Underside of a 28 g folding quadcopter that crashes indoors. Datum: body centre, heights from the ground, nose toward −y.

- Arms: four vertical axes at x, y = ±16.5. Each arm is 4.8 wide and folds 120° from the outward diagonal, anticlockwise from above; its 8 mm motor pod, 15.5 from the axis, then lies beside the body. Root rings are 7.6 across, bored 3.8, underside at 12.4. Two 0.5 mm rim teeth, with flanks of 45° or more, mark open and folded; hold them against 1.5 mN m with ample margin.
- Top shell: meets you at 15.2. Its 3.6 mm posts, with 1.1 pilot holes, end at 14.2 on the arm axes.
- Circuit board: 25 square, underside at 14.6, holes at (5.3, −7) and (−5.3, 10.2). A notch 7.2 wide, back to y = −9.4, clears the camera; a tab 9.4 wide reaches x = −13.9, into a port for the charging socket and the slide switch.
- Under the board: the battery's contact block, 7 × 4 at y = 10, reaches down to 10.9. The switch's lever leaves through the port's face at x = −15, between y = ±1.4 and heights 13.5 and 14.3. Lamps at (−7.4, −11.4) and (−7.9, 11.4) must shine out.
- Camera: 5 square, 3.3 deep, axis at 15.2, front face at y = −14. Its 4.4 mm lens barrel passes out through the nose.
- Battery: top at 10.6, with two runners up to 10.75 that bear on your floor. Inward hooks span x = ±8.75 to ±10.9, lips from 11.75 up; 3.0 long at y = −7.7, 3.8 at y = 3.7. It slides 3.5 forward to this position, where a catch bar ends at y = 3.8. Hold it with 5 N.

We need 100,000 a year.

The floor has to pass between the battery's runners at 10.75 and its hook lips at 11.75, so I run it from 10.8 to 11.7. That 0.9 mm becomes the wall throughout. The part is ABS and injection moulded, since it needs springs, posts and slots in one piece.

Each ear ends at 12.3, 0.1 under the arm's ring, and carries a 3.6 mm post for the 3.8 bore. A screw passes up through it into the top shell. Beside the ring stands a curved leaf, 1.1 mm thick and free underneath. It gives about 3 N/mm, so a 0.5 mm tooth at 45° lets go near 10 mN m, over six times the 1.5 asked.

Four L-shaped slots take the hooks. A tongue 8 mm wide, cut free of the floor, has a nose that drops behind the battery's bar. Lifting it 0.6 mm takes about 2.3 N, and its 60° flank turns that into a 6 to 7 N hold. Bosses, rests and ribs locate the board and the camera.

The model, in FreeCAD:

```python
"""Lower body."""

import FreeCAD as App
import Part
from FreeCAD import Vector
from math import cos, radians, sin, sqrt, tan

WALL = 0.9
PIVOT = 16.5
FOLD = 120
BELLY = 10.8
CHINE = 12.6
SEAM = 15.2
FLOOR = BELLY + WALL
CHINE_INSET = 1.8
WAIST, WAIST_HALF, FLARE = 14.2, 3.5, (11.8, -16.3)  # each side is hollowed for a folded pod
CROWN_HALF = 7.6
NOSE_FRONT = 14.9
CHIN_HALF = 5.3
PORT_HALF = 5.0
PORT_FRONT = 15.0
SWITCH_WINDOW = 3.2
PORT_SILL = 12.9
LAMPS, LAMP_WINDOW, LAMP_SILL, LAMP_LINTEL = [(-7.4, -11.4), (-7.9, 11.4)], 2.0, 12.6, 13.2  # they shine out through the chine, past the cassette's ends
VENT_X, VENT, VENT_PITCH = 12.6, (1.2, 2.0), 3.2  # across from the port, so that air passes the boards
EAR_D = 9.7
EAR_TOP = 12.3
ARM_W = 4.8
END_PLAY = 0.1
RING_D = 7.6
POST_D = 3.6
POST_JOINT = 14.2
STOP_REACH = 4.4  # along the folded arm to the end of its stop
LEAF_IN, LEAF_T, LEAF_LOW, LEAF_SPAN = 4.95, 1.1, 12.9, (218, 322)  # the detent leaf, in degrees from radial
NOSE_ANGLE = 314
DETENT_R = 0.7
NOSE_FLAT = 0.35
DETENT = 0.5
LENS_D = 4.4
CAMERA_W = 5.0
CAMERA_L = 3.4
BOARD_HALF = 12.5
BOARD_Z = 14.6
BOARD_SCREWS, BOARD_REST, GUIDE_X = [(5.3, -7.0), (-5.3, 10.2)], (11.3, 11.3), 6.0 + 5.3
GUIDE_X = 6.0
SMALL_PILOT = 1.1
SMALL_CLEAR = 1.6
SMALL_HEAD = 3.0
WAFER_HEAD = (2.5, 0.5)
SMALL_SEAT = BELLY + WAFER_HEAD[1] + 0.1
LATCH_ROOT, LATCH_W, LATCH_SLIT = -5.2, 8, 1.0  # the tongue in the belly that holds the cassette at home
LATCH_Y, LATCH, LATCH_CREST, LATCH_NOSE_W = 4.1, 0.6, 0.3, 4
LATCH_FLANK = 60
LATCH_LEAD = 35
PACK_TOP = 10.6
PACK_WALL = 1.05
HOOKS = [(-7.7, 3.0), (3.7, 3.8)]  # place and length; the rear ones don't pass the front windows, so the cassette goes on one way only
HOOK_X, HOOK_LIP, PACK_TRAVEL, SLOT_PLAY = 9.85, 1.1, 3.5, 0.15
CONTACT_Y = 10.0
CONTACT_BLOCK = (7.0, 4.0, 3.7)
DRAFT = 1.0


def polar(r, angle):
    return r * cos(radians(angle)), r * sin(radians(angle))


def turned(point, angle):
    c, s = polar(1, angle)
    return point[0] * c - point[1] * s, point[0] * s + point[1] * c


def mirrored(points, sx, sy):
    """An outline's mirror image, still anticlockwise."""
    return [(sx * x, sy * y) for x, y in points][::sx * sy]


def inset(points, by):
    """An anticlockwise outline moved inward, with mitred corners."""
    moved = []
    for a, b, c in zip(points[-1:] + points[:-1], points, points[1:] + points[:1]):
        u, v = (Vector(*b) - Vector(*a)).normalize(), (Vector(*c) - Vector(*b)).normalize()
        k = by / (1 + u.dot(v))
        moved.append((b[0] - k * (u.y + v.y), b[1] + k * (u.x + v.x)))
    return moved


def lean(z0, z1, draft):
    return abs(z1 - z0) * tan(radians(draft))


def polygon(points):
    return Part.makePolygon(points + points[:1])


def outline(points, z, corner=0):
    """A closed wire at height z; corner rounds its corners, which must be square."""
    points = [Vector(x, y, z) for x, y in points]
    if not corner:
        return polygon(points)
    arcs = []
    for a, b, c in zip(points[-1:] + points[:-1], points, points[1:] + points[:1]):
        u, v = (b - a).normalize(), (c - b).normalize()
        arcs.append((b - u * corner, b + (v - u) * (corner * (1 - sqrt(0.5))), b + v * corner))
    edges = []
    for arc, following in zip(arcs, arcs[1:] + arcs[:1]):
        edges += [Part.Arc(*arc).toShape(), Part.makeLine(arc[2], following[0])]
    return Part.Wire(edges)


def plate(points, z0, z1, draft=0, corner=0):
    """A polygon from z0 to z1; draft narrows it toward z1."""
    first = outline(points, z0, corner)
    if draft:
        by = lean(z0, z1, draft)
        last = outline(inset(points, by), z1, max(corner - by, 0.1) if corner else 0)
        return Part.makeLoft([first, last], True, True)
    return Part.Face(first).extrude(Vector(0, 0, z1 - z0))


def block(xs, ys, z0, z1, draft=0, corner=0):
    """A box between two x and two y; a single number stands for plus and minus."""
    (x0, x1), (y0, y1) = (sorted(s) if isinstance(s, tuple) else (-s, s) for s in (xs, ys))
    return plate([(x0, y0), (x1, y0), (x1, y1), (x0, y1)], z0, z1, draft, corner)


def spun(profile, start=0, angle=360):
    """A profile of (radius, z) points, revolved about z."""
    face = Part.Face(polygon([Vector(*polar(r, start), z) for r, z in profile]))
    return face.revolve(Vector(0, 0, 0), Vector(0, 0, 1), angle)


def boss(d, z0, z1, draft=0, lead=0):
    """A round from z0 to z1; draft narrows it toward z1, and lead chamfers that end."""
    r, way = d / 2 - lean(z0, z1, draft), 1 if z1 > z0 else -1
    return spun([(0, z0), (d / 2, z0), *([(r, z1 - way * lead)] if lead else []), (r - lead, z1), (0, z1)])


def hole(d, z0, z1, draft=0, lead=0):
    """A hole from its mouth at z0, which lead chamfers, to z1."""
    r, way = d / 2, 1 if z1 > z0 else -1
    return spun([(0, z0), (r + lead, z0), *([(r, z0 + way * lead)] if lead else []), (r - lean(z0, z1, draft), z1), (0, z1)])


def sector(r0, r1, span, z0, z1, draft=0):
    """Part of a ring; draft narrows its outside toward z0."""
    return spun([(r0, z0), (r1 - lean(z0, z1, draft), z0), (r1, z1), (r0, z1)], span[0], span[1] - span[0])


def across(points, x0, x1):
    """A profile of (y, z) points, from x0 to x1."""
    return Part.Face(polygon([Vector(x0, y, z) for y, z in points])).extrude(Vector(x1 - x0, 0, 0))


def at(x, y, angle=0):
    return App.Placement(Vector(x, y, 0), App.Rotation(Vector(0, 0, 1), angle))


def placed(places, shape):
    """A copy of the shape at each place."""
    return [shape.transformed(place.toMatrix()) for place in places]


QUARTERS = [at(0, 0, 90 * k) for k in range(4)]
PIVOTS = [turn * at(PIVOT, PIVOT, 45) for turn in QUARTERS]  # x points outward
NOSES = [pivot * at(0, 0, NOSE_ANGLE) for pivot in PIVOTS]
LENS_AXIS = App.Placement(Vector(0, 0, SEAM), App.Rotation(Vector(1, 0, 0), 90))  # z points forward


def folded_flank(reach):
    """A point on the inner flank of the arm at (-PIVOT, -PIVOT) when it is folded."""
    x, y = turned((reach, ARM_W / 2), 225 + FOLD)
    return x - PIVOT, y - PIVOT


BODY = [turned(p, 90 * k) for k in range(4) for p in
        [(-PIVOT, -PIVOT), folded_flank(STOP_REACH), (-WAIST_HALF, -WAIST), (WAIST_HALF, -WAIST), FLARE]]


def arm_swing(body, ring_r, z0, z1):
    """Clears an arm's ring and its swing; the two straight edges are the flanks of the open and the folded arm."""
    body = body.cut(placed(PIVOTS, boss(2 * ring_r, z0, z1)))
    reach = EAR_D / 2 + 2
    swing = plate([(0, 0), (0, -ARM_W / 2), (reach, -ARM_W / 2), polar(reach + 3, FOLD / 2), turned((reach, ARM_W / 2), FOLD), turned((0, ARM_W / 2), FOLD)], z0, z1)
    return body.cut(placed(PIVOTS, swing))


def hull(skin):
    """The lower body's outside, or with skin the room in it."""
    low, knee = BELLY + skin, CHINE + 0.4 * skin
    shrink = CHINE_INSET * (knee - low) / (CHINE - BELLY)
    tray = plate(inset(BODY, skin), knee, SEAM + skin)
    tray = tray.fuse(Part.makeLoft([outline(inset(BODY, skin), knee), outline(inset(BODY, skin + shrink), low)], True, True))
    tray = tray.fuse(block(CHIN_HALF - skin, (skin - NOSE_FRONT, -CROWN_HALF), SEAM + skin, low, draft=DRAFT / 2))
    tray = tray.fuse(block((skin - PORT_FRONT, -CROWN_HALF), PORT_HALF + WALL - skin, SEAM + skin, low, draft=DRAFT / 2))
    return tray.removeSplitter()


def hook_slots(z0, z1):
    """The four L-shaped slots that take a cassette's hooks, and the window for the contacts."""
    slots = []
    outer, inner = HOOK_X + PACK_WALL + SLOT_PLAY, HOOK_X - SLOT_PLAY
    for side in (-1, 1):
        for y, length in HOOKS:
            end = y + PACK_TRAVEL + length / 2 + SLOT_PLAY
            step = end - length - 2 * SLOT_PLAY
            slot = [(inner, y - length / 2), (outer, y - length / 2), (outer, end), (inner - HOOK_LIP, end), (inner - HOOK_LIP, step), (inner, step)]
            slots.append(plate(mirrored(slot, side, 1), z1, z0, DRAFT / 2))
    window = block(CONTACT_BLOCK[0] / 2 + SLOT_PLAY, CONTACT_BLOCK[1] / 2 + SLOT_PLAY, z1, z0, DRAFT / 2)
    return slots + placed([at(0, CONTACT_Y)], window)


def nose_notch(top):
    """Under each detent's nose, for the mould."""
    return placed(NOSES, block((RING_D / 2 - 0.1, EAR_D), (-DETENT_R - 0.1, NOSE_FLAT + 0.1), BELLY, top, DRAFT / 2))


def lamp_windows():
    windows = []
    for x, y in LAMPS:
        out = 1 if y > 0 else -1
        windows.append(block((x - LAMP_WINDOW / 2, x + LAMP_WINDOW / 2), (out * LAMP_SILL, out * (PIVOT + 1)), BELLY, LAMP_LINTEL, DRAFT))
    return windows


def latch_nose(z):
    """The front and the back of the latch's nose at height z."""
    rise = z - (PACK_TOP - LATCH)
    return LATCH_Y - rise / tan(radians(LATCH_FLANK)), LATCH_Y + LATCH_CREST + rise / tan(radians(LATCH_LEAD))


LATCH_TIP = latch_nose(BELLY)[1] + 0.1


def make_lower_body():
    pocket = RING_D / 2 + DETENT + 0.2
    nose_at = RING_D / 2 + DETENT_R
    camera_back = NOSE_FRONT - WALL - CAMERA_L
    guide = across([(-BOARD_HALF, FLOOR), (-BOARD_HALF, SEAM + 0.2), (-BOARD_HALF - 0.4, SEAM + 0.7), (-13.3, SEAM + 0.7), (-13.6, SEAM + 0.3), (-13.6, SEAM), (-14.3, SEAM), (-14.3, CHINE), (-13.3, FLOOR)], GUIDE_X - 1, GUIDE_X + 1)
    guide = guide.common(block((GUIDE_X - 0.6, GUIDE_X + 0.6), (-16, -BOARD_HALF - 0.08), FLOOR, SEAM + 1, DRAFT / 2))

    body = hull(0).cut(hull(WALL))
    body = arm_swing(body, pocket, EAR_TOP, SEAM)
    body = body.fuse(placed(NOSES, boss(EAR_D, EAR_TOP, BELLY, DRAFT, lead=0.2)))
    body = body.fuse(placed(PIVOTS, boss(POST_D, EAR_TOP, POST_JOINT, lead=0.3)))
    body = body.cut(placed(PIVOTS, hole(SMALL_HEAD, BELLY, SMALL_SEAT)))
    body = body.cut(placed(PIVOTS, hole(SMALL_CLEAR, SMALL_SEAT, POST_JOINT)))
    body = body.fuse(placed(PIVOTS, sector(LEAF_IN, LEAF_IN + LEAF_T, LEAF_SPAN, LEAF_LOW, SEAM, draft=DRAFT)))
    # the leaf's nose
    body = body.fuse(placed(NOSES, block((nose_at, LEAF_IN + LEAF_T / 2), (-DETENT_R, 0), LEAF_LOW, SEAM - END_PLAY)))
    body = body.fuse(placed(NOSES, block((RING_D / 2, LEAF_IN + LEAF_T / 2), (0, NOSE_FLAT), LEAF_LOW, SEAM - END_PLAY)))  # square toward the folded tooth
    body = body.fuse(placed([nose * at(nose_at, 0) for nose in NOSES], sector(0, DETENT_R, (180, 270), LEAF_LOW, SEAM - END_PLAY)))
    body = body.cut(nose_notch(EAR_TOP))
    body = body.cut(hook_slots(BELLY, CHINE))

    screws = [at(x, y) for x, y in BOARD_SCREWS]
    body = body.fuse(placed(screws, boss(SMALL_HEAD, FLOOR, BOARD_Z, DRAFT)))
    body = body.cut(placed(screws, hole(SMALL_PILOT, BOARD_Z, BELLY, DRAFT / 2, lead=0.1)))
    # rests under the board, and ribs that locate board and top shell
    body = body.fuse(placed([turn * at(*BOARD_REST) for turn in QUARTERS], boss(2 * WALL, FLOOR, BOARD_Z, DRAFT)))
    body = body.fuse(placed(QUARTERS, guide))

    body = body.fuse(block(0.6, (WALL / 2 - NOSE_FRONT, -camera_back), FLOOR, SEAM - CAMERA_W / 2, DRAFT))  # the camera's cradle
    body = body.fuse(block(CAMERA_W / 2, (-camera_back, 1.1 - camera_back), FLOOR, BOARD_Z, DRAFT / 2))
    body = body.cut(placed([LENS_AXIS], hole(LENS_D + 0.1, NOSE_FRONT + 1, NOSE_FRONT - WALL - 0.05)))
    body = body.cut(block((-PORT_FRONT - 1, WALL + 0.05 - PORT_FRONT), SWITCH_WINDOW, PORT_SILL, SEAM))
    body = body.cut(lamp_windows())

    half, out, end = LATCH_W / 2, LATCH_W / 2 + LATCH_SLIT, LATCH_TIP + LATCH_SLIT  # the battery's latch
    slit = [(half, LATCH_TIP), (half, LATCH_ROOT), (out, LATCH_ROOT), (out, end)]
    body = body.cut(plate(slit + mirrored(slit, -1, 1), FLOOR, BELLY, DRAFT, corner=0.45))
    foot, crest = ([(y, z) for y in latch_nose(z)] for z in (BELLY, PACK_TOP - LATCH))
    body = body.fuse(across(crest + foot[::-1], -LATCH_NOSE_W / 2, LATCH_NOSE_W / 2))
    vents = [at(VENT_X, k * VENT_PITCH) for k in (-1, 0, 1)]
    body = body.cut(placed(vents, block(VENT[0] / 2, VENT[1] / 2, BOARD_Z, BELLY, DRAFT, corner=0.4)))
    return body.removeSplitter()


result = make_lower_body()
Part.show(result)
```
